The face of a soccer robot has a window that a dark panel must fill round its stereo camera, glued on to two ribs, whose seats lie 2.9 mm under the head's surface; 200 are needed a year. From the neck's nodding axis the window runs from 58 to 138 mm up, and the ribs from 76 to 84 and from 134 to 142 mm up. From corner to corner the window is 72 mm wide at the bottom, 100 mm at 76 mm up, 132 mm at 116 mm up and 114 mm at the top; these corners are rounded with 12, 30, 24 and 4 mm, which leaves 128 mm at 116 mm up. The camera, 124 × 29 mm with 14 mm corners, looks out through it, centred 116 mm up, with its front 67 mm ahead of the axis. The head's surface, a rounded oblong in plan, lies 69, 71, 72, 70 and 62 mm ahead of the axis and 57, 65.5, 69, 68.5 and 64.5 mm to each side at heights of 60, 80, 105, 128 and 146 mm, and balls will hit it.

The panel has to follow a surface that curves both ways, so it is a 2 mm shell parallel to the head's skin. Its face lies 0.8 mm below the skin, where the window's edge takes a glancing ball first. The back leaves 0.1 mm above the seats for glue, and the outline is 0.24 to 0.42 mm inside the window.

The camera's opening is 125 × 30 mm, which gives it 0.5 mm on every side. That leaves only narrow webs at its ends, 1.3 mm wide as seen from the front. No rib backs them, but the camera's ends stand some 20 mm out of the shell there and meet a ball first. Where the curved shell would run out to thin edges there, and round the back, they are rounded with 0.4 mm so they don't chip.

Black resin printing gives a smooth, dark face without paint, and at 200 a year it spares a mould for a double-curved part. Resin is more brittle than nylon, and only the two ribs back the panel, which reaches up to 18 mm past the lower one. A ball presses on it with about its own inflation, up to 0.11 N/mm². That bends the shell with 0.11 × 18² / 2 = 18 N mm on each mm of width, and at 2 mm thick gives 18 / (2² / 6) = 27 N/mm², about half of what common printing resins bear.

The part in CadQuery (millimetres):

```python
"""Visor."""

import math
import cadquery as cq

BLUNT = 0.4  # radius on printed edges that would run out to nothing
HEAD = [(28, 6, 52, 22, 2.4), (42, -26, 65, 42, 2.7), (60, -52, 69, 57, 3), (80, -67, 71, 65.5, 3.3), (105, -77, 72, 69, 3.5),
        (128, -77, 70, 68.5, 3.3), (146, -70, 62, 64.5, 2.9), (160, -60, 51, 57, 2.6), (173, -44, 35, 43, 2.3), (181, -27, 19, 26, 2.1), (184, -14, 6, 11, 2)]  # height, back, front, half width, fullness
FACE = [(-57, 138, 4), (-66, 116, 24), (-50, 76, 30), (-36, 58, 12), (36, 58, 12), (50, 76, 30), (66, 116, 24), (57, 138, 4)]
WALL = 2.5
CAMERA = (26, 124, 29)
CAMERA_X = 41
CAMERA_Z = 116


def outline(points, plane):
    """A closed wire through corner points; the third number rounds that corner."""
    stops = []
    for k, (x, y, radius) in enumerate(points):
        here = cq.Vector(x, y)
        a, b = ((cq.Vector(*q[:2]) - here).normalized() for q in (points[k - 1], points[(k + 1) % len(points)]))
        half = math.acos(a.dot(b)) / 2
        stops.append((here + a * (radius / math.tan(half)), here + (a + b).normalized() * (radius / math.sin(half) - radius), here + b * (radius / math.tan(half))))
    last = stops[-1][2]
    wire = plane.moveTo(last.x, last.y)
    for start, mid, end in stops:
        wire = wire.lineTo(start.x, start.y).threePointArc((mid.x, mid.y), (end.x, end.y))
    return wire.close()


def front_view(x, z=0):
    return cq.Workplane("YZ", origin=(x, 0, z))


def superellipse(z, back, front, half, fullness, count=32):
    a, fine = (front - back) / 2, []
    for k in range(801):
        c, s = math.cos(k * math.tau / 800), math.sin(k * math.tau / 800)
        r = (abs(c) ** fullness + abs(s) ** fullness) ** (-1 / fullness)
        fine.append(cq.Vector(back + a + a * r * c, half * r * s, z))
    run = [0]
    for p, q in zip(fine, fine[1:]):
        run.append(run[-1] + (q - p).Length)
    points, i = [], 0
    for k in range(count):
        s = run[-1] * (k + 0.5) / count
        while run[i + 1] <= s:
            i += 1
        points.append(fine[i] + (fine[i + 1] - fine[i]) * ((s - run[i]) / (run[i + 1] - run[i])))
    return cq.Wire.assembleEdges([cq.Edge.makeSpline(points, periodic=True, parameters=list(range(count + 1)))])


def even(rows, count):
    """Rows at even steps, on curves that pass through the given ones and never overshoot them."""
    steps = [math.hypot(b[0] - a[0], max(abs(v - u) for u, v in zip(a[1:4], b[1:4]))) for a, b in zip(rows, rows[1:])]
    rates = [[(v - u) / h for u, v in zip(a, b)] for a, b, h in zip(rows, rows[1:], steps)]
    slopes = [rates[0], *([2 * p * q / (p + q) if p * q > 0 else 0 for p, q in zip(a, b)] for a, b in zip(rates, rates[1:])), rates[-1]]
    out = []
    for i in range(count):
        s, k = i * sum(steps) / (count - 1), 0
        while k < len(steps) - 1 and s > steps[k]:
            s, k = s - steps[k], k + 1
        t, h = s / steps[k], steps[k]
        out.append([(1 + 2 * t) * (1 - t) ** 2 * a + t * (1 - t) ** 2 * h * p + t * t * (3 - 2 * t) * b + t * t * (t - 1) * h * q
                    for a, b, p, q in zip(rows[k], rows[k + 1], slopes[k], slopes[k + 1])])
    return out


def inset(rows, wall):
    """The rows of the surface that lies a wall further in."""
    out = []
    for k, (z, back, front, half, fullness) in enumerate(rows):
        a, b = rows[max(k - 1, 0)], rows[min(k + 1, len(rows) - 1)]
        slopes = [(a[1] - b[1]) / (b[0] - a[0]), (b[2] - a[2]) / (b[0] - a[0]), (b[3] - a[3]) / (b[0] - a[0])]
        rise = wall * math.sin(math.atan(sum(slopes) / 3))
        moves = [wall * math.hypot(1, s) - rise * s for s in slopes]
        out.append((z + rise, back + moves[0], front - moves[1], half - moves[2], fullness))
    return out


def lofted(rows, wall=0, count=18):
    """A smooth upright body through rows (height, back, front, half width, fullness)."""
    return cq.Workplane(obj=cq.Solid.makeLoft([superellipse(*row) for row in inset(even(rows, count), wall)]))


def head_body(wall):
    return lofted(HEAD, wall)


def face_window(shrink=0):
    points = [(y - math.copysign(shrink, y), z + math.copysign(shrink, 100 - z) * (abs(z - 100) > 30), r) for y, z, r in FACE]
    return outline(points, front_view(CAMERA_X - 6)).extrude(60)


camera_opening = (
    front_view(0, CAMERA_Z)
    .placeSketch(cq.Sketch().rect(CAMERA[1] + 1, CAMERA[2] + 1).vertices().fillet(14.5))
    .extrude(80)
)

visor = head_body(0.8).cut(head_body(WALL + 0.3)).intersect(face_window(0.3)).cut(camera_opening)
largest = sorted(visor.faces().vals(), key=lambda f: f.Area())[-2:]
back, front = sorted(largest, key=lambda f: f.Center().x)
visor = visor.newObject(back.outerWire().Edges() + front.innerWires()[0].Edges()).fillet(BLUNT)

result = visor
```
